Two of these join the front arms of a folding drone to their hinges, one on each side, so 300 a year must fit either hand. Measured along the arm from its upright pivot, and from the arm's plane, the part swings 75° forward in a jaw 28 mm high on two bushes (7 mm outside, flange 11 x 1); a lock pin 12.5 mm behind the pivot has a 9 mm head with a 5° cone from 6.4 to 10.4 up, and the open arm rests against a wall 11.2 mm to the side. The folded arm's flank stops against an upright 4 mm pin, whose axis is then 8 mm along the arm and 9.55 mm to the side. A carbon tube of 20 x 18 mm begins at 33 mm, with an upright 2 mm cross pin at 38.5; three 2.3 mm wires pass the pivot into it through a nylon grommet for a 12 mm hole (flange 14, 4 long), and the rotor lifts 21 N at 220 mm.

Everything the rotor lifts passes through the end that enters the tube. It is 17.9 mm outside, 16 mm inside and 25 mm long, for bonding. At its cross-pin hole 21 x 181.5 = 3.8 N m acts on a net 173 mm³, or 22 MPa, which is low for milled 7075-T6.

The pivot end is split into two lugs 12.8 mm apart, so the wires pass between them. The lugs reach 12.9 mm up and down, and with the bush flanges they fill the jaw to 0.1 mm a side.

A rim of 10.3 mm radius carries a tapered notch 2.3 mm deep, which the lock's cone fills without play. Two lower notches at 75° either side hold the folded arm. One serves a left arm and the other a right, so one part does for both. Square shoulders 22.3 mm across meet the stop wall.

The model, in OpenSCAD:

```openscad
// Front root socket.

$fn = 96;

FRONT_FOLD = 75;
LEAD_IN = 0.3;
BUSH = [5, 7, 5, 11, 1];  // bore, outside, length, flange, flange thickness
LUG_R = 7.5;
LUG_Z = 12.9;
LUG_GAP = 6.4;
LUG_GAP_END = 9;
LUG_GAP_R = 3;
SOCKET_SHOULDER = [11.5, 16];
SOCKET_HALF = 11.15;
SOCKET_NECK = [19, 4];
NECK_SLOT = [9, 5, 0.6];
LOCK_R = 12.5;
LOCK_D = 9;
LOCK_PLAY = 0.03;
LOCK_TAPER = 5;
RIM_R = 10.3;
RIM_Z = [6.4, 10.4];
FOLDED_NOTCH = [8.7, 2];
TUBE_D = 20;
TUBE_BORE = 18;
TUBE_S = [33, 168];
SPIGOT_L = 25;
SPIGOT_BORE = 16;
GLUE_GAP = 0.1;
TUBE_PIN = [2, TUBE_D];  // under each collar: it clocks the tube to its fitting, and backs up the bond
COLLAR_L = 11;
LOCK_CONE = [(LOCK_D - LOCK_PLAY) / 2, (LOCK_D - LOCK_PLAY) / 2 - (RIM_Z[1] - RIM_Z[0]) * tan(LOCK_TAPER)];
SOCKET_MOUTH = 2 * LUG_GAP - 0.8;

s0 = SOCKET_SHOULDER[0];
s1 = SOCKET_SHOULDER[1];
eps = 0.01;

module octagon(across, chamfer) {
    h = across / 2;
    c = h - chamfer;
    polygon([[c, -h], [h, -c], [h, c], [c, h], [-c, h], [-h, c], [-h, -c], [-c, -h]]);
}

// A round rod between two places along the x axis.
module rod_x(d, start, end) {
    translate([start, 0, 0])
        rotate([0, 90, 0])
            cylinder(h = end - start, d = d);
}

// Chamfers the upper mouth of an upright bore.
module lead_in(d, z) {
    translate([0, 0, z - 2 * LEAD_IN])
        cylinder(h = 2 * LEAD_IN + eps, r1 = d / 2 - LEAD_IN, r2 = d / 2 + LEAD_IN + eps);
}

// The hollow end that is bonded and pinned in an arm tube.
module spigot(shoulder) {
    r = (TUBE_BORE - GLUE_GAP) / 2;
    translate([shoulder, 0, 0])
        rotate([0, 90, 0])
            rotate_extrude()
                polygon([[0, -eps], [r, -eps], [r, SPIGOT_L - 0.4], [r - 0.4, SPIGOT_L], [0, SPIGOT_L]]);
}

module lugs() {
    linear_extrude(2 * LUG_Z, center = true)
        offset(r = -3.2) offset(delta = 3.2) {
            circle(LUG_R);
            translate([0, -LUG_R]) square([s1, 2 * LUG_R]);
            translate([s0, -SOCKET_HALF]) square([s1 - s0, 2 * SOCKET_HALF]);
        }
}

module lug_gap() {
    rotate([90, 0, 0])
        linear_extrude(40, center = true)
            offset(r = LUG_GAP_R) offset(delta = -LUG_GAP_R)
                translate([LUG_GAP_END - 30, -LUG_GAP]) square([30, 2 * LUG_GAP]);
}

module neck_slot() {
    travel = (NECK_SLOT[0] - NECK_SLOT[1]) / 2;
    translate([(s1 + TUBE_S[0]) / 2 + 1, 0, SOCKET_NECK[0] / 2 - NECK_SLOT[2]])
        hull()
            for (x = [-travel, travel])
                translate([x, 0, 0]) cylinder(h = 10, d = NECK_SLOT[1]);
}

difference() {
    union() {
        lugs();
        // the lock's rim
        translate([0, 0, RIM_Z[0]]) cylinder(h = RIM_Z[1] - RIM_Z[0], r = RIM_R);
        translate([s1 - eps, 0, 0])
            rotate([90, 0, 90])
                linear_extrude(TUBE_S[0] - s1 + eps) octagon(SOCKET_NECK[0], SOCKET_NECK[1]);
        spigot(TUBE_S[0]);
    }

    // the rim's notches
    translate([-LOCK_R, 0, RIM_Z[0] - eps])
        cylinder(h = RIM_Z[1] - RIM_Z[0] + 2 * eps, r1 = LOCK_CONE[0], r2 = LOCK_CONE[1]);
    // One for a left arm and one for a right.
    for (side = [-1, 1])
        rotate([0, 0, side * FRONT_FOLD])
            translate([-LOCK_R, 0, RIM_Z[0] - eps])
                cylinder(h = FOLDED_NOTCH[1] + eps, d = FOLDED_NOTCH[0]);

    translate([TUBE_S[0] + COLLAR_L / 2, 0, 0])
        cylinder(h = 2 * TUBE_D, d = TUBE_PIN[0], center = true);
    lug_gap();
    neck_slot();
    rod_x(SPIGOT_BORE, s0 + 1, TUBE_S[0] + SPIGOT_L + eps);
    rod_x(SOCKET_MOUTH, 0, s1);
    cylinder(h = 2 * (LUG_Z + eps), d = BUSH[1], center = true);
    for (way = [0, 1])
        mirror([0, 0, way]) lead_in(BUSH[1], LUG_Z);
}
```
